Eight spring contacts of an RJ45 jack have to stand firmly and in their right places while their tails are soldered into a board, and afterwards, when a plug loads each spring with up to 2.5 N. Design the piece that holds them. Measure from the centre of the tail pattern. The tails pass at y -1.5 (x 2.55, -0.51, -3.57), y 0 (x ±1.53) and y 1.5 (x 3.57, 0.51, -2.55). Each is 0.8 mm wide in x and 0.45 mm thick in y there, with two spurs that make it 1.0 mm wide, and has a shoulder that must stop 1.5 mm off the board. Solder may rise slightly on this side of the board. The housing leaves a pocket 10 mm wide that ends at y 2.8. The springs are pushed in a row at a time. We need 960,000 a year.

Soldering heat comes first, so the material is PBT-GF30 V0, which also stays stiff under the springs. At 960,000 a year it is injection moulded.

The body is 9.6 x 5.2 mm, which leaves 0.2 mm to the pocket on three sides. Of the 1.5 mm between shoulder and board, 1.2 mm is body and 0.3 mm is four small round feet at the corners, so the solder has room to rise.

The holes are 0.77 x 0.42 mm, 0.03 mm tighter than the tails both ways, and the spurs bite into their ends. A whole row has to find its holes at one stroke, so each hole opens by 0.2 mm on both flat sides of the tail over its first 0.3 mm.

CAD program (CadQuery, mm):

```python
"""Contact carrier. The centre of the tail pattern is at x 0, y 1; the feet stand on the board at z 17, and the springs enter from below."""

import cadquery as cq

PLAY = 0.2
LEAD_IN = 0.3
BOARD_Z = 17
PIN_PITCH = 1.02
BLADES = [(4.5 - n) * PIN_PITCH for n in range(1, 9)]
SPRING_T = 0.45
TAIL_Y = 1
TAIL_PITCH = 1.5
NEAR, MIDDLE, FAR = (13.4, TAIL_Y - TAIL_PITCH, -PIN_PITCH), (12.95, TAIL_Y, 0), (12.5, TAIL_Y + TAIL_PITCH, PIN_PITCH)
SPRINGS = {1: NEAR, 2: FAR, 3: MIDDLE, 4: NEAR, 5: FAR, 6: MIDDLE, 7: NEAR, 8: FAR}
PINS = {n: (BLADES[n - 1] + step, y) for n, (_, y, step) in SPRINGS.items()}
CARRIER_L, CARRIER_W, CARRIER_T, FEET, FOOT_D, FOOT_H = 9.6, 5.2, 1.2, (8.6, 4.2), 0.6, 0.3
GRIP = 0.03
ROOT_W = 0.8
CARRIER_Z = BOARD_Z - FOOT_H - CARRIER_T
LEG_HOLE = (ROOT_W - GRIP, SPRING_T - GRIP)


def mirrored(edge):
    """Corners of a symmetric outline, from those of its right edge."""
    return [*edge, *[(-x, z) for x, z in reversed(edge)]]


# Grips the tails of eight springs in funnelled holes; its feet keep it off the solder joints
across, along = LEG_HOLE
carrier = (
    cq.Workplane("XY", origin=(0, TAIL_Y, CARRIER_Z))
    .rect(CARRIER_L, CARRIER_W)
    .extrude(CARRIER_T)
    .edges("|Z")
    .fillet(LEAD_IN)
    .faces(">Z")
    .workplane(origin=(0, TAIL_Y, 0))
    .rarray(*FEET, 2, 2)
    .circle(FOOT_D / 2)
    .extrude(FOOT_H)
)
for x, y in PINS.values():
    funnel = (
        cq.Workplane("YZ", origin=(x, y, CARRIER_Z))
        .polyline(mirrored([(along / 2 + PLAY, 0), (along / 2, LEAD_IN), (along / 2, CARRIER_T)]))
        .close()
        .extrude(across / 2, both=True)
    )
    carrier = carrier.cut(funnel)

result = carrier
```
